This is the sliding member of a screw actuator: 38 mm stroke, 4.2 kN peak thrust. Depths are measured down from the ball nut's seating face, with the piston fully in.

The nut has a 28 mm body reaching 40 mm down and four M5 screws on a 38 mm circle. Its 16 mm screw ends at 81. The casing's bore is 50 mm; a guide sleeve of 35 mm bore lies from 63 to 91, and a rubber stop's top is at 60. An acetal ring, 46 mm bore, 49.9 outside and 6 high, guides the upper end and must snap on from below. A ball joint with an M10 x 14 stud and a 19 mm hexagon seats at 99. A key, 12 x 8 mm, sits 7 mm down with its inner face 19.5 mm from the axis; it holds 3.8 N m. Make 800 a year, for constant dry sliding.

Everything but the key lies round one axis, so the piston is turned from 6061-T6 bar. It slides dry on acetal without a hard coating, so its wear needs a running test.

The rod is 34.9 mm in diameter, 0.1 under the sleeve's bore. Round the nut's 28 mm bore its wall is 3.45 mm, and 4.2 kN over 341 mm² gives 12 MPa. Below the nut an 18 mm well runs down to 85, so the screw's end keeps 4 mm of clearance.

The head is 22 mm high. Its underside is therefore 38 mm above the rubber stop when the piston is in, which sets the stroke. The slit guide ring slips over a 47.2 mm barb into a 46 mm groove.

A milled pocket holds the key, and 5.5 mm of metal remains between it and the nut's bore. At about 22 mm radius the key takes 3.8 N m as some 175 N.

At the lower end a 27 mm recess, 16 mm deep, shelters the ball joint and admits a 19 mm socket spanner.

CAD program (FreeCAD, mm):

```python
"""Piston, fully in. Z points up and the ball nut's seating face is at z = 131, so a depth d below that face lies at z = 131 - d."""

import math
import FreeCAD as App
import Part
from FreeCAD import Vector

STROKE = 38
PILOT = 50
BORE_Z = 68
ROD_D = 35
BUMPER_T = 3
BARB = 0.6
BARB_H = 2
GROOVE_PLAY = 0.2
PISTON_Z, SOCKET_Z, WELL_Z, WELL_D, RECESS_D = 16, 32, 46, 18, 27  # the recess takes a 19 socket spanner
HEAD_D, HEAD_Z, HEAD_H, RING_BORE, RING_H = 48, BORE_Z + BUMPER_T + STROKE, 22, 46, 6
HEAD_TOP, RING_Z = HEAD_Z + HEAD_H, HEAD_Z + BARB_H
KEY_W, KEY_L, KEY_H, KEY_Z, KEY_FLOOR = 8, 12, 10, HEAD_Z + 15, 19.5
NUT_THREAD = 12
NUT_D = 28
NUT_L = 50
NUT_T = 10
NUT_PCD = 38


def on_circle(d, count=4, start=45):
    return [(d / 2 * math.cos(a), d / 2 * math.sin(a)) for a in (math.radians(start + 360 / count * k) for k in range(count))]


NUT_HOLES = on_circle(NUT_PCD)
RING_GROOVE = (RING_BORE, RING_Z, RING_Z + RING_H + GROOVE_PLAY)
PISTON_SKIN = [(ROD_D - 2, PISTON_Z), (ROD_D - 0.1, PISTON_Z + 1.5), (ROD_D - 0.1, HEAD_Z), (RING_BORE, HEAD_Z), (RING_BORE + 2 * BARB, HEAD_Z + 1.2), (RING_BORE + 2 * BARB, RING_GROOVE[2]), (HEAD_D, RING_GROOVE[2]), (HEAD_D, HEAD_TOP)]
PISTON_BORE = [(NUT_D + 1, HEAD_TOP), (NUT_D, HEAD_TOP - 0.5), (NUT_D, HEAD_TOP - NUT_L + NUT_T - 1), (WELL_D, HEAD_TOP - NUT_L + NUT_T - 1)]
PISTON_RECESS = [(RECESS_D + 1, PISTON_Z), (RECESS_D, PISTON_Z + 0.5), (RECESS_D, SOCKET_Z), (10, SOCKET_Z)]


def turned(contour):
    """A contour of diameters and heights, revolved about Z."""
    points = [Vector(d / 2, 0, z) for d, z in contour]
    section = Part.Face(Part.makePolygon(points + points[:1]))
    return section.revolve(Vector(0, 0, 0), Vector(0, 0, 1), 360)


def rod(d, z0, z1):
    return Part.makeCylinder(d / 2, z1 - z0, Vector(0, 0, z0))


def tapped(d, pitch, at, thread):
    """A blind tapped hole, downwards: the thread, and the core drilled three pitches further."""
    core = d - pitch
    depth = thread + 3 * pitch
    tip = depth + core / 2 * math.tan(math.radians(20))
    hole = turned([(0, 0), (d, 0), (d, -thread), (core, -thread), (core, -depth), (0, -tip)])
    return hole.translated(Vector(*at))


def slot(width, length, y, z):
    """An upright slot in the plane at y, centred on x = 0 and z."""
    r, h = width / 2, (length - width) / 2
    a, b = Vector(r, y, z - h), Vector(r, y, z + h)
    c, d = Vector(-r, y, z + h), Vector(-r, y, z - h)
    return Part.Face(Part.Wire([
        Part.LineSegment(a, b).toShape(),
        Part.Arc(b, Vector(0, y, z + h + r), c).toShape(),
        Part.LineSegment(c, d).toShape(),
        Part.Arc(d, Vector(0, y, z - h - r), a).toShape(),
    ]))


piston = turned(PISTON_SKIN + PISTON_BORE + [(WELL_D, WELL_Z), (10, WELL_Z)] + PISTON_RECESS[::-1])
piston = piston.cut(rod(PILOT, *RING_GROOVE[1:]).cut(rod(*RING_GROOVE)))
for x, y in NUT_HOLES:
    piston = piston.cut(tapped(5, 0.8, (x, y, HEAD_TOP), NUT_THREAD))
piston = piston.cut(slot(KEY_W, KEY_L, -KEY_FLOOR, KEY_Z).extrude(Vector(0, -KEY_H, 0)))

result = piston.removeSplitter()
Part.show(result)
```
